A sheet-metal cabinet shell is lowered over its electrics and has to be held down on a steel base at its three corners. Design what holds one corner; that makes 180 a year.

Along the line from the cabinet's centre to the corner, the corner wall's inner face is at 283.5 mm and reaches down to the base. The electrical plate ends at 190 mm. The lid's opening above ends at 216 mm, and the fastening must be reached through it with a straight tool, so the cabinet can't be taken off from outside. The base can be tapped anywhere.

Someone may pull the shell up with 200 N at a corner. It also has to give a good earth path to the shell.

The fastening must lie under the lid's opening while the wall is some 80 mm further out, so the foot is a flat tab between them. It is welded to the wall at 283.5 mm and ends at 194 mm, 4 mm clear of the electrical plate. That makes it 89.5 mm long.

A 6.6 mm hole at 203 mm takes an M6 screw. Its 10 mm head stays 8 mm inside the edge of the opening, so a straight key reaches it.

A 200 N pull at the wall bends the tab at the screw: 200 x 80.5 = 16.1 N m. There the section is 50 - 6.6 = 43.4 mm wide and 4.76 mm thick, with a modulus of 164 mm³, so the stress is 98 MPa.

S235 plate, laser cut and tumbled, is enough. Welded to the shell, it also gives the earth path, and one of the three carries the shell's earth stud.

CAD program (build123d, mm):

```python
"""Cabinet foot."""

from build123d import *

CLEAR = {3: 3.4, 4: 4.5, 5: 5.5, 6: 6.6, 8: 9}
SHEET_T = 1.52
CABINET_SHORT = 285
TAB_END, TAB_W, TAB_T, TAB_SCREW = 194, 50, 4.76, 203  # the cabinet's feet; their screws lie under the lid's opening

with BuildPart() as foot:
    with BuildSketch():
        with Locations((TAB_END, 0)):
            Rectangle(CABINET_SHORT - SHEET_T - TAB_END, TAB_W, align=(Align.MIN, Align.CENTER))
        with Locations((TAB_SCREW, 0)):
            Circle(CLEAR[6] / 2, mode=Mode.SUBTRACT)
    extrude(amount=TAB_T)

result = foot.part
```
